Under the 6 mm steel floor plate of a mobile robot, a drive wheel hangs on a swing arm that turns about 5.5° each way on a fixed 6 mm pin; this block holds the pin, 19 mm below the plate's underside. The arm is 36 mm wide and 14 mm thick at the pin and ends 8 mm behind it, with a 12.3 mm slot in its middle that reaches 14 mm ahead of the pin, and the plate has two M5 threads, 24 mm apart, 16 mm behind it. The pin pulls down with 130 N and pushes up to 210 N forward or back. Ahead here means toward the wheel, which bears 180 N and runs 50 mm to one side of the arm's middle, so the pin also twists the block, by 9 Nm sideways and by up to 10.5 Nm about the vertical. 200 blocks are needed a year.

The arm's slot suggests a single lug between its two ears, so the pin is loaded close to its support on both sides. The lug is 12 mm thick, 0.3 mm less than the slot, and the pin is pressed into a reamed 5.98 mm hole.

Behind the arm's end the block widens to a foot 36 mm across, 12 mm long and 10 mm thick, which takes both M5 screws from below. It starts 10 mm behind the pin, so the arm's end has 2 mm of room.

The foot's rear edge lies 6 mm behind the screws. Tipping about it, the worst pull is (130 × 22 + 210 × 19) / 6 = 1,140 N, or 570 N a screw. The sideways twist adds at most 9,000 / 24 = 375 N to one of them, which makes 945 N. The push and its twist about the vertical ask up to 10,500 / 24 + 210 / 2 = 543 N of friction at a screw. Tightened to 5.5 Nm, an M5 clamps with about 5,500 N, and with a friction of 0.15 the (5,500 - 945) × 0.15 = 683 N that remain hold the block.

In the lug the two twists, 13.8 Nm together, press the pin against the ends of its hole with 6 × 13,800 / (6 × 12²) = 96 MPa, well below the 276 MPa at which 6061-T6 yields.

I mill it from aluminium 6061-T6. Lug and foot are straight steps that can be reached from the two flanks.

The model, in OpenSCAD:

```openscad
/*
Pivot block, the way up it is fitted.

The origin lies on the wheel's axle, in the middle of the arm's width: x along the pin, y from the pin toward the wheel, z up.
The pin is at y = -160, z = -42 and the plate's underside at z = -23; PLATE_Z alone counts from the ground.
*/

$fn = 96;
eps = 0.01;

CLEARANCE = 5.5;  // M5
PLATE_Z = [62, 68];
WHEEL_D = 170;
SWING_W = 36;
SWING_PIVOT = [-160, -42];
PIVOT_LUG = 12;
PIVOT_PRESS = 5.98;
PIVOT_SCREWS = [for (x = [-12, 12]) [x, SWING_PIVOT[0] - 16]];

PLATE_UNDER = PLATE_Z[0] - WHEEL_D / 2;
PIVOT_FOOT = 10;

y = SWING_PIVOT[0];
z = SWING_PIVOT[1];

module foot() {
    translate([-SWING_W / 2, y - 22, PLATE_UNDER - PIVOT_FOOT])
        cube([SWING_W, 12, PIVOT_FOOT]);
}

module lug() {
    translate([-PIVOT_LUG / 2, y - 22, z - 7])
        cube([PIVOT_LUG, 30, PLATE_UNDER - (z - 7)]);
}

difference() {
    union() {
        foot();
        lug();
    }

    translate([0, y, z])
        rotate([0, 90, 0])
            cylinder(d = PIVOT_PRESS, h = 2 * PIVOT_LUG, center = true);

    for (at = PIVOT_SCREWS)
        translate([at[0], at[1], PLATE_UNDER - PIVOT_FOOT - eps])
            cylinder(d = CLEARANCE, h = PIVOT_FOOT + 2 * eps);
}
```
